Upper vacuum case for an upright turbomolecular pump, 2,000 a year. Heights are from the pump's feet.

The top, at 198 mm, is a standard ISO-K160 flange, baked to 100 C, over a 128 mm throat. The foot, at 64, stands on a base 160 across with flats 146 apart. The base has a 135.94 spigot with an O-ring, and sends up four M5 screws on its diagonals at radius 74.5. Inside is a stack of rings 135.9 across; at 180 the case must press on its O-ring with about 1.5 kN. The rotor is 125 across up to 180, then 47 across up to 183. Above it, hold a magnet post on the axis: shoulder at 186, pin 12.04 x 7 upward. It must not resonate at the rotor's 1,000 Hz. Two neighbouring diagonals carry ports: M24 x 1 at 113 for a 9 mm spigot, and G1/8 at 110.5.

The hard part is to hold the post stiffly without blocking the inlet. The case is turned from 6061-T6 billet, then milled.

- **Bore:** one 136 mm bore, cut in one chucking, takes both spigot and ring stack, so they share an axis. Its mouth opens by 0.7 mm a side to lead the O-ring in. It ends at 180 in a 4 mm shoulder that presses on the stack.
- **Spider:** a 24 mm hub on three arms 5 mm wide covers about 10% of the throat.
- **Arm depth:** the arms reach down to 183 outside radius 34, for stiffness. Near the axis they rise to 186, or they would touch the rotor's 47 mm top. I estimate that the post rings above 1,200 Hz, still to be tested.
- **Neck:** 4 mm of wall. Vacuum stresses it by only 0.1 x 70 / 4 = 1.8 MPa.
- **Diagonals:** 12 mm of wall for screws and ports. The flats have 5 mm, too little for the 9 mm spigot.

The part in OpenSCAD (millimetres):

```openscad
// Envelope.

$fn = 96;
FN_LARGE = 192;
eps = 0.01;

HEIGHT = 198;
BODY_R = 80;
NECK_R = 72;
FLAT = 73;
SEAM_Z = 64;
SHOULDER_Z = 127;
NECK_Z = 140.5;
FLARE_Z = 177;
FLARE_R = 78;
BORE_R = 68;  // centres the stator stack
CORNER_R = 74.5;
FLANGE_R = 90;
FLANGE_Z = HEIGHT - 12;
RECESS_R = 76.5;
RECESS_Z = HEIGHT - 4.5;
CLAW_R = [82.5, 87.5];
CLAW_DEPTH = 2;
RIM_GROOVE_Z = HEIGHT - 5.5;
RIM_GROOVE = 5;  // the ring is of 5 wire, ISO 1609
THROAT_R = 64;
ARM_ANGLE = 30;
ARM_W = 5;
HUB_R = 12;
WINDOW_CORNER = 4.5;
HUB_Z = 195.5;
ARM_Z = 191;
ARM_SLOPE_R = [35, 49];
KEEL_Z = 183;
KEEL_R = [26, 34];  // the arms are deeper outboard, to keep the post's resonance above running speed
STUB_R = 13.5;
PORT_THREAD = 24;
PORT_SEAL_D = 24.6;
PORT_SEAL_L = 3;
PORT_LEAD_IN_D = 25.6;
PORT_DEPTH = 16;
INTERSTAGE_ANGLE = 45;
INTERSTAGE_R = 78.5;
INTERSTAGE_Z = 113;
VENT_ANGLE = -45;
VENT_R = 79;
VENT_Z = 110.5;
G18 = 9.73;
KNOB_R = 10;
STACK_Z = 180;
POST_PIN_R = 6;
POST_PIN_L = 7;

ENVELOPE_OUTSIDE = [
    [BODY_R, SEAM_Z], [BODY_R, SHOULDER_Z], [NECK_R, NECK_Z], [NECK_R, FLARE_Z], [FLARE_R, FLANGE_Z],
    [FLANGE_R - 0.5, FLANGE_Z], [FLANGE_R, FLANGE_Z + 0.5], [FLANGE_R, HEIGHT - 0.5], [FLANGE_R - 0.5, HEIGHT]
];
ENVELOPE_INSIDE = [
    [RECESS_R, HEIGHT], [RECESS_R, RECESS_Z], [THROAT_R, RECESS_Z], [THROAT_R, STACK_Z],
    [BORE_R, STACK_Z], [BORE_R, SEAM_Z + 1.5], [BORE_R + 0.7, SEAM_Z]
];
// The arms and hub, running 1 into the throat wall
SPIDER = [
    [0, FLANGE_Z], [KEEL_R[0], FLANGE_Z], [KEEL_R[1], KEEL_Z], [THROAT_R + 1, KEEL_Z],
    [THROAT_R + 1, ARM_Z], [ARM_SLOPE_R[1], ARM_Z], [ARM_SLOPE_R[0], HUB_Z], [0, HUB_Z]
];

// A closed (radius, height) outline, revolved about Z.
module revolved(points) {
    rotate_extrude($fn = FN_LARGE) polygon(points);
}

module band(r0, r1, z0, z1) {
    revolved([[r0, z0], [r1, z0], [r1, z1], [r0, z1]]);
}

// A place on the side of the pump, with its Z pointing outward and its Y up.
module facing(angle, r, z) {
    rotate([0, 0, angle]) translate([r, 0, z]) rotate([90, 0, 90]) children();
}

module inlet_windows() {
    offset(r = WINDOW_CORNER) offset(delta = -WINDOW_CORNER)
        difference() {
            circle(THROAT_R + eps, $fn = FN_LARGE);
            circle(HUB_R);
            for (i = [0:2])
                rotate(ARM_ANGLE + 120 * i)
                    translate([-1, -ARM_W / 2]) square([THROAT_R + 2, ARM_W]);
        }
}

module spider() {
    difference() {
        revolved(SPIDER);
        translate([0, 0, KEEL_Z - 1])
            linear_extrude(HEIGHT - KEEL_Z + 1) inlet_windows();
        translate([0, 0, FLANGE_Z - eps])
            cylinder(r = POST_PIN_R, h = POST_PIN_L + 1 + eps);
    }
}

module interstage_port() {
    lead_in = (PORT_LEAD_IN_D - PORT_SEAL_D) / 2;
    cylinder(r = STUB_R + 0.5, h = 3);
    translate([0, 0, -PORT_DEPTH]) cylinder(d = PORT_THREAD, h = PORT_DEPTH + eps);
    translate([0, 0, -PORT_SEAL_L]) cylinder(d = PORT_SEAL_D, h = PORT_SEAL_L + eps);
    translate([0, 0, -lead_in])
        cylinder(r1 = PORT_SEAL_D / 2, r2 = PORT_LEAD_IN_D / 2 + eps, h = lead_in + eps);
}

module vent_port() {
    cylinder(r = KNOB_R + 0.5, h = 3);
    translate([0, 0, -PORT_DEPTH]) cylinder(d = G18, h = PORT_DEPTH + eps);
}

module shell() {
    difference() {
        revolved(concat(ENVELOPE_OUTSIDE, ENVELOPE_INSIDE));
        band(CLAW_R[0], CLAW_R[1], FLANGE_Z - eps, FLANGE_Z + CLAW_DEPTH);
        rotate_extrude($fn = FN_LARGE)
            translate([FLANGE_R, RIM_GROOVE_Z]) circle(d = RIM_GROOVE, $fn = 48);
        for (i = [0:3])
            rotate([0, 0, 90 * i])
                translate([FLAT, -FLAT, SEAM_Z - eps])
                    cube([10, 2 * FLAT, NECK_Z - SEAM_Z + eps]);
        for (i = [0:3])
            rotate([0, 0, 45 + 90 * i])
                translate([CORNER_R, 0, SEAM_Z - eps])
                    cylinder(r = 2.5, h = 14 + eps);  // M5
        facing(INTERSTAGE_ANGLE, INTERSTAGE_R, INTERSTAGE_Z) interstage_port();
        facing(VENT_ANGLE, VENT_R, VENT_Z) vent_port();
    }
}

union() {
    shell();
    spider();
}
```
